- The fixed half of a swivel that lets a drone's spray boom swing aside for transport. Datum: the axis of the horizontal tube that carries it, 14 mm outside.
- The boom's half lies below and turns about a vertical M5 bolt, 23 mm to one side of the datum. A nylon washer, 15 mm in diameter, lies between the halves, its upper face 10.5 mm below the datum. The boom half's face under it is 13 mm wide along the boom, between 1 mm chamfers.
- Springs on the bolt press the joint together with 650 N.
- An M8 × 16 ball plunger finds the spraying position. Its ball drops into a seat in the boom's half, 17 mm to the other side of the datum.
- The boom half, about 0.2 kg, reaches 504 mm along the tube's direction. Allow 3 g.
- The bracket's place along the tube is set at assembly.
- 400 a year, for outdoor use with spray drift.

Taken at its tip, the boom tips the joint with 0.2 × 29.4 × 0.504 = 3.0 N m. The boom half's face ends 6.5 mm from the bolt's axis, so the springs hold the faces together up to 650 N × 6.5 mm = 4.2 N m, provided the bracket backs the whole washer. So I make it 15 mm long along the tube, the washer's diameter.

It is one profile, milled from 6061. A split ring with a 14.1 mm bore and 3 mm wall grips the tube. An M3 screw across a 1.5 mm slit on top closes it, so the bracket can be slid into place and then fixed.

Across the lower half of the ring runs a bar, 10 mm high and 56 mm across, with its lower face 10.5 mm below the tube's axis. One end has a 5.1 mm hole for the bolt, the other an M8 thread for the plunger, with 3.5 mm of metal on either side.

The plunger thus works 40 mm from the pivot, where its small force holds best. Inside corners are rounded to 3.5 mm.

The part in OpenSCAD (millimetres):

```openscad
// Boom bracket.

$fn = 96;

eps = 0.01;

CLEAR = 3.4;  // clearance hole of the M3 pinch screw
LEAD_IN = 0.4;  // chamfer at both ends of the tube's bore
SLIT = 1.5;  // of the pinch clamp
CLAMP_PLAY = 0.1;  // of a tube in its clamp before the screw is drawn up; it covers the tube's tolerance
GEAR_D = 14;
// lug and screw are measured from the bore
RING_WALL = 3;
RING_LUG_W = 12;
RING_LUG_H = 8.5;
RING_SCREW = 4.5;
RING_CORNER = 1.5;
RING_BLEND = 3.5;
SWIVEL_T = 15;
SWIVEL_BORE = 5.1;
SWIVEL_Y = -23;
SWIVEL_EYE = 8;
SWIVEL_LUG_H = 10;
SWIVEL_WALL = 3.5;  // from the tube to the swivel's face
// a ball plunger finds the spraying position
DETENT = 8;  // thread
DETENT_Y = 17;

// A round hole, down from the origin.
module bore(d, depth) {
    translate([0, 0, -depth - eps])
        cylinder(d = d, h = depth + 2 * eps);
}

// The lead-in chamfer of a bore.
module mouth(d) {
    translate([0, 0, -LEAD_IN - eps])
        cylinder(r1 = d / 2 - eps, r2 = d / 2 + LEAD_IN + eps, h = LEAD_IN + 2 * eps);
}

// A slit ring round a tube along x, with its pinch lug on top. foot: rectangles [y0, y1, z0, z1] that join it.
module ring_clamp(d, thickness, foot) {
    lug = d / 2 + RING_LUG_H;
    screw = d / 2 + RING_SCREW;
    difference() {
        rotate([90, 0, 90])
            linear_extrude(thickness, center = true)
                difference() {
                    // leaves the inside corners round
                    offset(r = -RING_BLEND) offset(delta = RING_BLEND) {
                        circle(d / 2 + RING_WALL);
                        offset(r = RING_CORNER) offset(delta = -RING_CORNER)
                            translate([-RING_LUG_W / 2, 0])
                                square([RING_LUG_W, lug]);
                        for (f = foot)
                            translate([f[0], f[2]])
                                square([f[1] - f[0], f[3] - f[2]]);
                    }
                    circle(d = d + CLAMP_PLAY);
                    translate([-SLIT / 2, 0])
                        square([SLIT, lug + eps]);
                }
        for (s = [1, -1])
            translate([s * thickness / 2, 0, 0])
                rotate([0, s * 90, 0])
                    mouth(d + CLAMP_PLAY);
        translate([0, RING_LUG_W / 2, screw])
            rotate([-90, 0, 0]) {
                bore(CLEAR, RING_LUG_W / 2);
                bore(3, RING_LUG_W);
            }
    }
}

// A ring clamp with an eye for the swivel bolt on one side, and a lug for the detent on the other.
module swivel_half(d, side) {
    ends = [side * (SWIVEL_EYE - SWIVEL_Y), -side * (DETENT_Y + SWIVEL_EYE)];
    face = -d / 2 - SWIVEL_WALL;
    difference() {
        ring_clamp(d, SWIVEL_T, [[min(ends), max(ends), face, face + SWIVEL_LUG_H]]);
        translate([0, -side * SWIVEL_Y, face + SWIVEL_LUG_H])
            bore(SWIVEL_BORE, SWIVEL_LUG_H);
    }
}

difference() {
    swivel_half(GEAR_D, -1);
    translate([0, DETENT_Y, 0])
        cylinder(d = DETENT, h = 4 * GEAR_D, center = true);  // M8 for the ball plunger
}
```
